People, racks and trolleys in a dry computer room bear directly on this part, the walking face of a floor panel on a 609.6 mm square grid, which the finished part may never exceed. Measured from the panel's centre, it lies on an 8 × 8 array of flat steel crowns, 14 mm across at 66.5 mm pitch, on a flat steel ledge 10.6 mm wide round the edge, and on four sleeve rims, 14 mm inside and 16 mm outside, at 550.6 mm pitch, all in one plane with 2.5 mm of height free above it for bare steel. A 1/4-20 UNC screw with an 82° flat head up to 12.88 mm across pulls down through each sleeve with 3 kN and may not stand proud; a 25.4 mm square steel foot may press anywhere with 6.67 kN and leave 0.25 mm of set at most, on 100,000 pieces a year.

The hardest place for the foot is between four crowns, where the diagonal gap is 80 mm. I choose S355, 2.5 mm thick. Taken as a clamped disc of 40 mm radius, its skin starts to yield near 3.4 kN. Beyond that it relies on plastic reserve, so the set at 6.67 kN must be tested. At 2 mm, yielding would start at 2.2 kN.

The sheet stays flat, with no bends, so it can be pierced, countersunk and blanked from levelled coil and spot welded to the crowns and ledge. The finished ledge is too narrow for 13 mm electrodes, so sheet and ledge are both left 4.4 mm wider on each side, which makes the lap 15 mm, and are trimmed together after welding. The sheet's bare side is then 609.3 mm, within 0.13 mm, which leaves room for 80 micrometres of paint on each edge.

Each corner has a 10.3 mm hole with an 82° countersink, 12.9 mm across, so the largest head lies flush if it is centred. The countersink is 1.5 mm deep. The 1 mm land below it keeps the underside flat on the sleeve's rim.

The part in OpenSCAD (millimetres):

```openscad
// Top sheet.

$fn = 96;

GRID = 609.6;
SIDE = GRID - 0.3;  // bare; coated and at its upper limit, the panel stays inside the grid
TOP_T = 2.5;
CORNER_R = 1.5;
HOLE_EDGE = 29.5;
HOLE_PITCH = GRID - 2 * HOLE_EDGE;
SINK_D = 12.9;
SINK_HOLE_D = 10.3;  // leaves a land under the countersink; the sleeve's bore shows through it
CONE_ANGLE = 82;

eps = 0.01;

// Countersunk through hole, with the sheet's underside at z = 0
module sink_hole() {
    slope = tan(CONE_ANGLE / 2);
    sink_depth = (SINK_D - SINK_HOLE_D) / 2 / slope;

    rotate_extrude()
        polygon([
            [0, -eps],
            [SINK_HOLE_D / 2, -eps],
            [SINK_HOLE_D / 2, TOP_T - sink_depth],
            [SINK_D / 2 + eps * slope, TOP_T + eps],
            [0, TOP_T + eps]
        ]);
}

// It covers the whole square, as it is walked on
difference() {
    linear_extrude(TOP_T)
        offset(r = CORNER_R)
            square(SIDE - 2 * CORNER_R, center = true);

    for (x = [-1, 1], y = [-1, 1])
        translate([x * HOLE_PITCH / 2, y * HOLE_PITCH / 2, 0])
            sink_hole();
}
```
